- Job: join a robot's forearm-roll drive to its tilting wrist, and house the tilt motor and wires. 3,000 a year, IP40.
- Datum: centre of the tilt axis; x forward, y left, z up.
- Behind: reducer output, 38 across, face at x -155.5, eight M3 on 24, screwed from the front. A fixed housing ends at x -158. A 6.6 mm harness comes through the middle, in a tube whose collar, 18 across and 2 thick, this part shuts in against the output.
- Wrist hub: y ±28, radius 36.5, tilting ±120°. Two stop buffers with 4 mm stems stand at x -50, z ±22.
- Left: reducer with a 42.5 body and a 55 flange at y 36, six M3 on 49.
- Left: motor 40 square, 72 long, axis at x -82.5; its plate lies at y 36 on two M4 at x -52, z ±15.5.
- Right: bearing stub at y -35, spigot 32.5, flange 46, four M3 on 39.5.
- Covers close both sides from y ±42.
- Wires, on the right: two tie bars on M4 at x -110, z 18 and x -52, z -1; an M4 earth screw at x -55, z 17; an M8 x 0.75 tool socket at x -146, z 0.
- Zero setting: a 4 mm gauge pin for the tilt at x -26.5, z 0 on the right, and one for the roll under the rear end.
- Load: 135 N, 75 ahead of the datum.

The load gives 135 N × 230 mm = 31 N m at the rear joint, which is little for a casting of this size. Access decides the form.

It is gravity die cast in A356 with sand cores, with 4 mm walls. A fork 58 mm wide leaves 1 mm on each side of the hub. Each side has a window 156 mm long, for the motor and belt on the left and the wires on the right.

The eight rear screws lie deep inside. A 31 mm hole through the fork's root lets a driver reach them: their circle with its heads measures 24 + 5.5 = 29.5 mm. A snap-in plug must close the hole afterwards, as IP40 lets no 1 mm wire in.

The stub's bore on the right, 32.5 mm, is finished from the left through the reducer's 42.5 mm bore, so the two seats line up.

At the rear a pilot, 1.5 mm deep, centres the casting on the reducer's output. The end stands 1 mm off the fixed housing.

CAD program (CadQuery, mm):

```python
"""Forearm."""

import math
import cadquery as cq

ARM_LENGTH = 310
DRAFT = 2
A4_SEAM = 152
FOREARM_START = A4_SEAM + 1 - ARM_LENGTH
FOREARM_ROWS = (
    (FOREARM_START - 3, -36.5, 36.5, 36.5, 34, 30, 26, 85),
    (-147, -36.5, 36.5, 37.5, 32, 30, 24, 85),
    (-137, -36.5, 36.5, 45.5, 22, 40, 13, 85),
    (-127, -36.5, 36.5, 53, 14, 60, 8, 85),
    (-112, -36.5, 36.5, 54.5, 14, 65, 7, 85),
    (0, -35.5, 35.5, 54.5, 14, 65, 7, 85),
)
FOREARM_ANGLES = (4, 22, 28)
ROW_STEP = 7
PITCH = {2.5: 0.45, 3: 0.5, 4: 0.7, 5: 0.8}
CLEAR = {2.5: 2.9, 3: 3.4, 4: 4.5, 5: 5.5, 8: 9}
FLOAT = 0.2  # along the axis, beside a ring or collar that is only shut in
STOCK = 1.5  # on a casting's machined faces
A4_GEAR_LENGTH, A4_GEAR_OUT, A4_GEAR_STEP, A4_GEAR_PCD, A4_GEAR_COUNT = 36, 38, 6.5, 24, 8
A5_GEAR_BODY = 42.5
A5_FLANGE_D, A5_FLANGE_PCD, A5_FLANGE_THREAD = 55, 49, 3  # flat size 14 unit, 55 x 25
A5_UNIT_ANGLES = (0, 90, 135, 180, 225, 270)  # of the flange's screws
A4_FLANGE_THICK = 5
A4_SEAT = 143
A4_COLLAR_OUTER, A4_COLLAR_WIDTH = 18, 2
FOREARM_WALL, FOREARM_GAP, FOREARM_SEAM = 4, 29, 42
FOREARM_CROTCH = ((-68, 37), (-46.5, 18.3), (-46.5, -18.3), (-68, -37))
FOREARM_SCREWS = (*((x, z) for x in (-120, -72, -25) for z in (-27, 27)), (19.3, -19.3), (19.3, 19.3))
FOREARM_WEB, A5_SEAT, FOREARM_TRUNNION_SEAT = FOREARM_START + 7, 36, 35
WINDOW_LENGTH, WINDOW_RADIUS = 156, 29.8
A5_CENTRES = 82.5
FOREARM_TIE, A5_LOOP_TIE, FOREARM_EARTH = (-110, -39, 18), (-52, -38, -1), (-55, -38, 17)
FOREARM_DIMPLE, PAD_TOP, PAD_HOLES = (-104, -30, 35.1), 40, (-8, 8)
ACCESS_D = 31  # for the driver at the A4 output screws
TOOL_SOCKET = (-146, -36.5, 0)
PLATE_EAR = (15, 6)
A5_SLOTS = ((30.5, -15.5), (30.5, 15.5))  # outside the belts' strands
TRUNNION_SPIGOT, TRUNNION_LENGTH, TRUNNION_FLANGE, TRUNNION_PCD, TRUNNION_THREAD = 32.5, 7, 46, 39.5, 3
A5_BUFFER_STEM, A5_BUFFER_LONG = 4, 3.5
A5_BUFFER_PLACES = ((0, 23.5, 0), (2, 5, 0))
GAUGE = 4
A5_GAUGE = (26.5, 180)
FORE = (1, 0, 0)
AFT = (-1, 0, 0)
LEFT = (0, 1, 0)
RIGHT = (0, -1, 0)
UP = (0, 0, 1)


def section(station, back, front, half, radii, angles):
    """A link's cross-section: tangent arcs for face, knuckle, bevel, corner and crowned side, drafted from y = 0."""
    turns = [math.radians(a) for a in (DRAFT, *angles, 90)]
    runs = [cq.Vector(math.cos(b) - math.cos(a), math.sin(b) - math.sin(a), 0) for a, b in zip(turns, turns[1:])]
    depth, centre = (front - back) / 2, (front + back) / 2
    rest = cq.Vector(-depth, half, 0)
    for run, r in zip(runs[1:], radii):
        rest = rest - run * r
    span = runs[0].cross(runs[-1]).z
    radii = (rest.cross(runs[-1]).z / span, *radii, runs[0].cross(rest).z / span)
    quarter = [cq.Vector(depth, 0, 0)]
    for r, a, b in zip(radii, turns, turns[1:]):
        hub = quarter[-1] - cq.Vector(math.cos(a), math.sin(a), 0) * r
        quarter += [hub + cq.Vector(math.cos(t), math.sin(t), 0) * r for t in ((a + b) / 2, b)]
    flank = [(p.x, p.y) for p in quarter[:-2]]
    outline = [*flank, (0, half), *((-x, y) for x, y in flank[::-1])]
    outline += [(x, -y) for x, y in outline[-2::-1]]
    points = [cq.Vector(station, y, centre + x) for x, y in outline]
    return cq.Wire.assembleEdges(
        [cq.Edge.makeThreePointArc(*points[k:k + 3]) for k in range(0, len(points) - 1, 2)]
    )


def evened(rows):
    """Rows at even steps, on curves that pass through the given ones, start and end level, and never overshoot."""
    rates = [[(v - u) / (b[0] - a[0]) for u, v in zip(a, b)] for a, b in zip(rows, rows[1:])]
    level = [1] + [0] * (len(rows[0]) - 1)
    slopes = [level, *([2 * p * q / (p + q) if p * q > 0 else 0 for p, q in zip(a, b)] for a, b in zip(rates, rates[1:])), level]
    length = rows[-1][0] - rows[0][0]
    count, out = math.ceil(length / ROW_STEP), []
    for i in range(count + 1):
        at = rows[0][0] + length * i / count
        k = max(n for n in range(len(rows) - 1) if rows[n][0] <= at)
        h = rows[k + 1][0] - rows[k][0]
        t = (at - rows[k][0]) / h
        out.append([(1 + 2 * t) * (1 - t) ** 2 * a + t * (1 - t) ** 2 * h * p + t * t * (3 - 2 * t) * b + t * t * (t - 1) * h * q
                    for a, b, p, q in zip(rows[k], rows[k + 1], slopes[k], slopes[k + 1])])
    return out


def block(x=(-400, 400), y=(-400, 400), z=(-400, 400)):
    return cq.Workplane(origin=(x[0], y[0], z[0])).box(x[1] - x[0], y[1] - y[0], z[1] - z[0], centered=False)


def skin(wall=0):
    """The outer body, lofted through its rows and closed by a barrel about the axis at its front; with wall, the room inside."""
    rows, wires = evened(FOREARM_ROWS), []
    for k, (station, back, front, half, *radii, crown) in enumerate(rows):
        before, after = rows[max(k - 1, 0)], rows[min(k + 1, len(rows) - 1)]
        inset = [wall * math.hypot(1, (after[i] - before[i]) / (after[0] - before[0]) * (0 < k < len(rows) - 1)) for i in (1, 2, 3)]
        radii = [max(r - max(inset), 2) for r in radii]
        wires.append(section(station, back + inset[0], front - inset[1], half - inset[2], radii, (*FOREARM_ANGLES, crown)))
    half_face = cq.Face.makeFromWires(wires[-1]).intersect(block(z=(0, 400)).val()).Faces()[0]
    barrel = cq.Solid.revolve(half_face, 180, cq.Vector(0, 0, 0), cq.Vector(0, 1, 0))
    return cq.Workplane(obj=cq.Solid.makeLoft(wires)).union(cq.Workplane(obj=barrel))


def frame(point, way):
    """The plane at a point that faces one way."""
    return cq.Plane(point, (LEFT if way[2] else UP) if way[0] else FORE, way)


def beside(y, points):
    return [(x, y, z) for x, z in points]


def circle(centre, way, pcd, count, start=0):
    """The points of a bolt circle."""
    plane = frame(centre, way)
    angles = [math.radians(start + 360 * k / count) for k in range(count)]
    return [plane.toWorldCoords((pcd / 2 * math.cos(a), pcd / 2 * math.sin(a), 0)) for a in angles]


def about(height, radius, angle):
    """In x and z: a point round an axis at that height."""
    return radius * math.cos(math.radians(angle)), height + radius * math.sin(math.radians(angle))


def patch(plane, width, height, corner):
    """A rounded rectangle at a place."""
    return cq.Workplane(plane).placeSketch(cq.Sketch().rect(width, height).vertices().fillet(corner))


def trough(line, y0, y1, r, wall=0):
    """The gap of a fork: all that lies to the left of a line in x and z, with a round root along each stretch."""
    gap = cq.Workplane()
    for a, b in zip(line, line[1:]):
        plane = cq.Plane((a[0], (y0 + y1) / 2, a[1]), LEFT, (b[0] - a[0], 0, b[1] - a[1]))
        stretch = patch(plane, y1 - y0, 400, r + wall).extrude(600)
        gap = gap.union(stretch.translate(plane.yDir * (200 - wall) - plane.zDir * 300))
    return gap


def lugs(points, y0, y1, width=6.8):
    """Screw lugs that run from each point outward into the wall."""
    sketch = cq.Workplane("XZ", origin=(0, y0, 0))
    for x, z in points:
        out = math.atan2(z, x - min(x, 0))
        centre = (x + 6 * math.cos(out), z + 6 * math.sin(out))
        sketch = sketch.pushPoints([centre]).slot2D(12 + width, width, math.degrees(out))
    return sketch.extrude(y0 - y1)


def holes(kind, way, points, d, depth, above=0, lead=0, pitch=0):
    """What a mill, drill, tap or reamer takes away at each point."""
    r, top, pitch = d / 2, above + 0.2, pitch or PITCH.get(d)
    mouth = [(r + lead + top, top), (r, -lead)] if lead else [(r, top)]
    if kind in ("tap", "ream"):
        core, past = (r - pitch / 2, depth + 3 * pitch) if kind == "tap" else (r - 0.1, depth + 1)
        foot = [(core, -depth), (core, -past), (0, -past - core * math.tan(math.radians(20)))]
    else:
        foot = [(0, -depth - r * math.tan(math.radians(20)) * (kind == "drill"))]
    profile = [(0, top), *mouth, (r, -depth), *foot]
    tool = cq.Workplane("XZ").polyline(profile).close().revolve(360, (0, 0, 0), (0, 1, 0)).val()
    return cq.Workplane().newObject([tool.moved(frame(point, way).location) for point in points])


A4_INPUT = A4_SEAT + A4_FLANGE_THICK + A4_GEAR_STEP - A4_GEAR_LENGTH
A4_OUTPUT = A4_INPUT + A4_GEAR_LENGTH - ARM_LENGTH
PAD_X = FOREARM_START + 5.5
A5_UNIT_SCREWS = [about(0, A5_FLANGE_PCD / 2, angle) for angle in A5_UNIT_ANGLES]
FOREARM_LUGS = {1: FOREARM_SCREWS[:-2], -1: FOREARM_SCREWS}  # on the left, the reducer takes the two front screws
COVER_GAP = 0.3
ROOT = 4


def forearm_outside():
    body = skin().intersect(block(x=(FOREARM_START, 400), y=(-FOREARM_SEAM, FOREARM_SEAM)))
    for hand in (1, -1):  # mastering pads
        for way in (LEFT, RIGHT):
            body = body.union(patch(frame((PAD_X, 0, hand * (PAD_TOP - 4.5)), way), 10, 9, 3).extrude(12, taper=3))
    return body


def forearm_gap():
    return trough(FOREARM_CROTCH, -FOREARM_GAP, FOREARM_GAP, ROOT).intersect(block(x=(-90, 55), z=(-55, 55)))


def forearm_room():
    room = skin(FOREARM_WALL)
    for hand, way in ((1, LEFT), (-1, RIGHT)):  # a square lip round each window
        plane = frame((-WINDOW_LENGTH / 2 + WINDOW_RADIUS, hand * (FOREARM_SEAM - 3), 0), way)
        room = room.union(patch(plane, WINDOW_LENGTH, 2 * WINDOW_RADIUS, WINDOW_RADIUS - 0.1).extrude(6))
    x, y, z = TOOL_SOCKET
    room = (
        room
        .cut(trough(FOREARM_CROTCH, -FOREARM_TRUNNION_SEAT - STOCK, A5_SEAT + STOCK, ROOT, FOREARM_WALL))
        .cut(block(x=(-200, FOREARM_WEB)))
        .cut(block((-58.5, -30), (A5_SEAT - 13, A5_SEAT + STOCK)))
        .cut(cq.Workplane(frame((x, y + 5.5, z), RIGHT)).circle(7).extrude(12))
    )
    for hand in (1, -1):
        room = room.cut(lugs(FOREARM_LUGS[hand], hand * 30, hand * 45))
    room = room.cut(lugs([FOREARM_TIE[::2]], -26, FOREARM_TIE[1] - STOCK, 9))
    for x, y, z in (A5_LOOP_TIE, FOREARM_EARTH):
        boss = cq.Solid.makeCone(5, 5 + 14 * math.tan(math.radians(DRAFT)), 14, cq.Vector(x, y - STOCK, z), cq.Vector(LEFT))
        room = room.cut(cq.Workplane(obj=boss))
    return room


part = forearm_outside().cut(forearm_gap()).cut(forearm_room())

# covers, with room for their gate marks
for hand, way in ((1, LEFT), (-1, RIGHT)):
    part = part.cut(holes("tap", way, beside(hand * FOREARM_SEAM, FOREARM_LUGS[hand]), 3, 7.5))
    part = part.cut(holes("mill", way, [(WINDOW_RADIUS + 2, hand * FOREARM_SEAM, 0)], 8, COVER_GAP))

# reducer and its motor's plate, in the left cheek
centre = (0, A5_SEAT, 0)
motor_threads = [(x - A5_CENTRES, A5_SEAT, z) for x, z in A5_SLOTS]
part = (
    part
    .cut(holes("mill", LEFT, [centre], A5_FLANGE_D + 0.8, 0, FOREARM_SEAM - A5_SEAT))
    .cut(patch(frame((29 - A5_CENTRES, A5_SEAT, 0), LEFT), 22, 2 * (A5_SLOTS[1][1] + PLATE_EAR[1] + 1), 4.2).extrude(STOCK + 0.5))
    .cut(holes("bore", LEFT, [centre], A5_GEAR_BODY, A5_SEAT - FOREARM_GAP + 0.5, lead=0.5))
    .cut(holes("tap", LEFT, motor_threads, 4, 7.5))
    .cut(holes("tap", LEFT, beside(A5_SEAT, A5_UNIT_SCREWS), A5_FLANGE_THREAD, A5_SEAT - FOREARM_GAP + 2))
)

# spot face, bore and threads for the trunnion, in the right cheek
centre = (0, -FOREARM_TRUNNION_SEAT, 0)
part = (
    part
    .cut(holes("mill", RIGHT, [centre], TRUNNION_FLANGE + 0.6, 0, STOCK))
    .cut(holes("bore", RIGHT, [centre], TRUNNION_SPIGOT, TRUNNION_LENGTH, lead=0.5))
    .cut(holes("tap", RIGHT, circle(centre, RIGHT, TRUNNION_PCD, 4, 45), TRUNNION_THREAD, 7.5))
)

# tie bars and earth
for seat, depth in ((FOREARM_TIE, 8.5), (A5_LOOP_TIE, 8.5), (FOREARM_EARTH, 7)):
    part = part.cut(holes("mill", RIGHT, [seat], 12, 0, STOCK)).cut(holes("tap", RIGHT, [seat], 4, depth))

# mastering hole and notch, pad holes and dimple
part = (
    part
    .cut(holes("ream", RIGHT, beside(-FOREARM_TRUNNION_SEAT - STOCK, [about(0, *A5_GAUGE)]), GAUGE, 8))
    .cut(patch(frame((FOREARM_START + 8, 0, -PAD_TOP - 2), AFT), 10, GAUGE, 1.6).extrude(8.5))
    .cut(holes("drill", UP, [(PAD_X, y, PAD_TOP) for y in PAD_HOLES], 3, 3))
    .cut(holes("drill", UP, [FOREARM_DIMPLE], 3, 1.8, 0.3, lead=1.5))
)

# buffers, square through the root of the fork
for k, along, y in A5_BUFFER_PLACES:
    start, end = (cq.Vector(*p) for p in beside(y, FOREARM_CROTCH[k:k + 2]))
    run = (end - start).normalized()
    part = part.cut(holes("drill", (-run.z, 0, run.x), [start + run * along], A5_BUFFER_STEM, A5_BUFFER_LONG + 1))

# tool socket
part = (
    part
    .cut(holes("mill", RIGHT, [TOOL_SOCKET], 10, 0, 6))
    .cut(holes("tap", RIGHT, [TOOL_SOCKET], 8, 7.5, pitch=0.75))
)

# A4 output: pilot, cable opening, the cable tube's collar, screws and driver access
web = (A4_OUTPUT, 0, 0)
part = (
    part
    .cut(holes("bore", AFT, [(FOREARM_START, 0, 0)], A4_GEAR_OUT, A4_OUTPUT - FOREARM_START, lead=0.3))
    .cut(holes("mill", AFT, [web], 16, 6.5))
    .cut(holes("mill", AFT, [web], A4_COLLAR_OUTER + 0.4, A4_COLLAR_WIDTH + FLOAT))
    .cut(holes("drill", AFT, circle(web, AFT, A4_GEAR_PCD, A4_GEAR_COUNT), CLEAR[3], 6.5))
    .cut(holes("mill", FORE, [(FOREARM_CROTCH[1][0], 0, 0)], ACCESS_D, FOREARM_WALL + 0.5))
)

result = part
```
